- Push rod of a small screw drive; it doesn't turn, and moves a joint's lever through a pin.
- Datum: the centre of that pin, which is 2.48 mm thick and lies in a fork 3.2 mm wide. The fork's floor is 3.8 mm from the pin.
- A bronze nut, M2.5 × 0.45 and 7.2 mm long, turns on the rod. Its front face travels between 2.9 and 16.6 mm from the pin.
- At least 4.5 mm of thread must stay engaged at the far end.
- Behind the nut the rod runs back into a hole of 2.8 mm, which ends 21.8 mm from the pin at full retraction.
- Axial load: up to 110 N, push or pull.
- Dry indoor use, greased. 900 a year.

The length is fixed from two sides. The nut at 16.6 mm plus 4.5 mm of engagement and the tail's 0.3 mm lead-in asks for 21.4 mm, and the blind hole allows 21.8 mm. The rod is 21.5 mm long, which engages 4.6 mm of full thread and leaves 0.3 mm before the tail touches. At 21.2 mm only 4.3 mm would stay in the nut, 0.2 mm too little.

At the other end the nut comes within 2.9 mm of the pin, nearer than a thread can be cut beside the eye. A neck 1.9 mm thick and 0.9 mm long lets the thread run out and the nut pass over it. At 110 N the neck carries 39 MPa.

The eye is turned as a ball of 2.5 mm radius, then milled to 3 mm wide for the fork and reamed to 2.5 mm. The ball still clears the nut by 0.4 mm.

42CrMo4, nickel-plated, gives a hard partner for the bronze. The slender shank is turned and threaded against a centre.

The part in OpenSCAD (millimetres):

```openscad
// Short rod. A threaded push rod with its relief, or a plain guide.

$fn = 96;

LEAD_IN = 0.3;
ROD_D = 2.5;
ROD_NECK_D = 1.9;
ROD_NECK = 0.9;
EYE_WIDTH = 3;
LEVER_PIN = 2.5;
length = 21.5;
eye = 2.5;
eps = 0.01;

r = ROD_D / 2;
rod_neck_z = -sqrt(pow(eye, 2) - pow(ROD_NECK_D, 2) / 4);

// Half the outline of the rod, in (r, z).
module outline() {
    // shank and neck, which runs on into the ball
    polygon([
        [0, -length],
        [r - LEAD_IN, -length],
        [r, LEAD_IN - length],
        [r, rod_neck_z - ROD_NECK],
        [ROD_NECK_D / 2, rod_neck_z - ROD_NECK],
        [ROD_NECK_D / 2, 0],
        [0, 0]
    ]);
    // ball of the eye
    intersection() {
        circle(eye);
        translate([0, -eye - eps])
            square([eye + eps, 2 * (eye + eps)]);
    }
}

difference() {
    rotate_extrude()
        outline();

    // flat sides of the eye
    for (side = [1, -1])
        translate([side * (EYE_WIDTH + eye) / 2, 0, 0])
            cube([eye, 2 * (eye + eps), 2 * (eye + eps)], center = true);

    // pin hole
    rotate([0, 90, 0])
        cylinder(d = LEVER_PIN, h = 2 * eye, center = true);
}
```
